Spread the load of a levelling foot into the thin floor of a benchtop incubator's case. One of these parts lies on the floor inside each of the four corners.
- The floor is 1.21 mm steel sheet. Its flat part starts 2.4 mm in from the case's outer faces.
- The foot's M8 stem comes up through the floor, 25 mm from the case's side and 39 mm from its front or rear face.
- An M8 weld nut, 14 mm across flats, sits on top. Its locating spigot is 10.4 mm across and 0.9 mm long.
- When the loaded cabinet rocks on two feet, one foot carries 910 N. If it is then pushed along the bench, 455 N acts sideways at bench level, 20 mm below the case.
- The same part must fit left and right corners, front and rear.
- 2400 a year, four to a cabinet.

The foot's load bends the floor upward, and a sideways push also tilts the nut. I start with the push. I take half of the tilting moment on each side of the nut.

In the bare floor, over a 50 mm width less the hole, that gives 455 × 20.6/2 over 39.5 × 1.21²/6 = 9.6 mm³, or about 490 MPa, and the sheet would yield. A plate of S235, 3.42 mm thick, has 77 mm³ and sees 455 × 22.9/2 over 77, or 68 MPa.

The 910 N bends the plate more. If the case's side, 25 mm away, held the foot alone, the plate's 90 mm length less the hole would see 910 × 25 over 79.5 × 3.42²/6 = 155 mm³, or 147 MPa. Both together make 215 MPa at most, under the 235 MPa at which S235 yields.

The plate is 50 x 90 mm, laser-cut and spot welded to the floor, then coated with the case. Its outer edges stand 3 mm inside the case's faces, so it lies flat and clears the bends by 0.6 mm. That puts the 10.5 mm hole 22 mm from one long edge and 36 mm from one end.

The hole is off centre, but the plate is flat and has no top or bottom. Turned over or turned round, it fits the other three corners.

The model, in CadQuery:

```python
"""Foot plate, as it lies in the front left corner.

The origin is on the foot's axis, halfway up the plate; x runs to the right and y to the rear.
"""

import cadquery as cq

WIDTH = 700
HALF = WIDTH / 2
FOOT_X, FOOT_IN = 325, 39
DOUBLER_T, DOUBLER_IN = 3.42, 3  # the plate's thickness, and how far its outer edges stand inside the case's faces
FOOT_NUT_D = 10.5

result = (
    cq.Workplane("XY")
    .box(50, 90, DOUBLER_T, centered=(False, False, True))
    .translate((FOOT_X + DOUBLER_IN - HALF, DOUBLER_IN - FOOT_IN, 0))
    .edges("|Z")
    .fillet(2)
    .cut(cq.Workplane("XY").circle(FOOT_NUT_D / 2).extrude(DOUBLER_T, both=True))
)
```
